A welded floor track for a travelling robot is built in 4,000 mm sections. Each section has an open strip on either side of its central rack bar, and this part closes one strip and ties the bar to the outer beam.

- Across, from the track's centre line: the rack bar's edge is at 45 mm, the beam's flat inner face at 315 mm
- Along: full section length, flush at both ends
- Below: five cross members, 100 mm wide and 945 mm apart, with their tops 150 mm above the floor
- The beam's top is 200 mm above the floor; stay below it
- Loads: the rack's drive force of 11 kN along the track, shared by the two strips, and a fitter of 1 kN standing anywhere
- Small brackets are welded on top
- Dusty indoor site; 480 a year

The strip is a plain rectangle, so I have it cut from plate. S235 welds readily to the beam and the rack bar, and at 480 a year there is nothing to gain from tooling.

The panel is 268 mm wide, in a space of 270 mm from 45 to 315 mm, and 4,000 mm long in one piece. Without a cross joint, it carries the rack's force to the beam along its whole length. Wide flat bar would need only a saw, but it is rolled only to within a few millimetres of its width, and at a full 270 mm many panels would not drop in between rack bar and beam. So the width is cut to within 1 mm, and the panel is set in the middle of its space; the fillet welds bridge the 1 mm or so that is left on each side.

I take 10 mm of thickness. A fitter on a 268 mm square of it, supported only at two edges, causes 1,000 × 268 / 4 = 67,000 N mm on a section of 4,470 mm³, or 15 MPa. The drive force is negligible over 4 m of edge. The thickness also gives the brackets solid metal to be welded to. The top comes to 160 mm, 40 below the beam's. There are no holes or bends.

The part in CadQuery (millimetres):

```python
"""Deck panel: x from the middle of its width, 180 mm from the track's centre line; y from one end; z from its underside, 150 mm above the floor."""

import cadquery as cq

BED_SECTION = 4000
BEAM_W, BEAM_X = 120, 375
BEAM_IN = BEAM_X - BEAM_W / 2
DECK_T, DECK_PLAY = 10, 1  # play: on each side, bridged by the welds
RACK_SEAT_W = 90

DECK_W = BEAM_IN - RACK_SEAT_W / 2  # the space between rack bar and beam

result = cq.Workplane("XY").box(DECK_W - 2 * DECK_PLAY, BED_SECTION, DECK_T, centered=(True, False, False))
```
